A toy car's frame is two parallel rails joined by a cross member at each end. The front one has a single screw a side and cannot stop the frame from racking, so the rear one must. Lengths are from the rails' rear ends.

- Make 20,000 a year.
- Rails: inboard faces 40 mm apart, flat tops 10 mm wide.
- Each rail accepts 2 x 6 mm screws at 5 and 15 mm, on a line 25 mm from the car's centre. They need 4 mm of thread in the rail.
- A free 1.6 mm hole lies at 10 mm on the same line.
- The rails must hold their place while a pupil drives the first screws.
- The solar panel's rear edge is 20 mm from the rail ends, 41 mm higher.
- The car may be no wider than 115 mm.

To stop racking, each rail needs two fixings a distance apart along its length. The part is therefore a strip, 100 x 10 x 2 mm, with a 10 x 10 mm tab running forward along each rail. Its four 2.3 mm clearance holes put the screws 10 mm apart on each rail.

Between each pair of screws a 1.5 mm peg drops into the rail's free hole. With the lugs that set the 40 mm gap, it holds the rail in place until the screws are in. Pegs and lugs are 1.5 mm long and chamfered.

PP is moulded in a plain two-plate tool, because every hole, peg and lug points the same way. The four screw holes are its only holes. The 2 mm thickness leaves 4 mm of each screw for the rail.

The part in CadQuery (millimetres):

```python
"""Rear strip. Its tabs take a second screw in each rail, and so keep the frame square.

x = 0 is 5 mm forward of the rails' rear ends, and -x points forward. z = 0 lies on the rails' tops.
"""

import cadquery as cq

PITCH = 5
WALL = 2
LEAD_IN = 0.3
CLEAR_D = 2.3  # for the screws in the strips
RAIL_SIDE = 10
RAIL_GAP = 40  # between the upright flanges
STRIP_LEN = 100
STRIP_W = 10
STRIP_R, STRIP_EDGE, STRIP_DRAFT = 1, 0.3, 2
TAB_LEN = 10
STOP_LEN, STOP_T, STOP_H, STOP_PLAY = 2, 1.2, 1.5, 0.1  # lugs under the strips, which the rails lie against
PEG_D = 1.5  # under the rear strip's tabs, in the rails' holes
HUB_DRAFT = 3
HOLE_LINE_Y = (RAIL_GAP + RAIL_SIDE) / 2
SIDES = (-HOLE_LINE_Y, HOLE_LINE_Y)
REAR_STRIP_SCREWS = [(x, y) for x in (0, -TAB_LEN) for y in SIDES]


def strip_blank(tabs):
    """Strip along y, on z = 0, with tabs that point to -x at these places."""
    outline = (
        cq.Sketch()
        .rect(STRIP_W, STRIP_LEN)
        .push([(-(STRIP_W + TAB_LEN) / 2, y) for y in tabs])
        .rect(TAB_LEN, STRIP_W)
        .reset()
        .clean()
        .vertices()
        .fillet(STRIP_R)
        .reset()
    )
    blank = (
        cq.Workplane("XY")
        .placeSketch(outline)
        .extrude(WALL, taper=STRIP_DRAFT)
        .faces(">Z")
        .edges()
        .fillet(STRIP_EDGE)
    )
    # Two stops at each rail set the gap between the rails
    stops = (
        cq.Workplane("XY")
        .rarray(PITCH, RAIL_GAP - 2 * STOP_PLAY - STOP_T, 2, 2)
        .rect(STOP_LEN, STOP_T)
        .extrude(-STOP_H, taper=HUB_DRAFT)
        .faces("<Z")
        .edges("<Y or >Y")
        .chamfer(LEAD_IN)
    )
    return blank.union(stops)


# A peg between each pair of screws holds the rail in its place until they are in
pegs = (
    cq.Workplane("XY")
    .pushPoints([(-PITCH, y) for y in SIDES])
    .circle(PEG_D / 2)
    .extrude(-STOP_H, taper=STRIP_DRAFT)
    .faces("<Z")
    .edges()
    .chamfer(LEAD_IN)
)

strip = (
    strip_blank(SIDES)
    .copyWorkplane(cq.Workplane("XY", origin=(0, 0, WALL)))
    .pushPoints(REAR_STRIP_SCREWS)
    .hole(CLEAR_D)
    .union(pegs)
)

result = strip
```
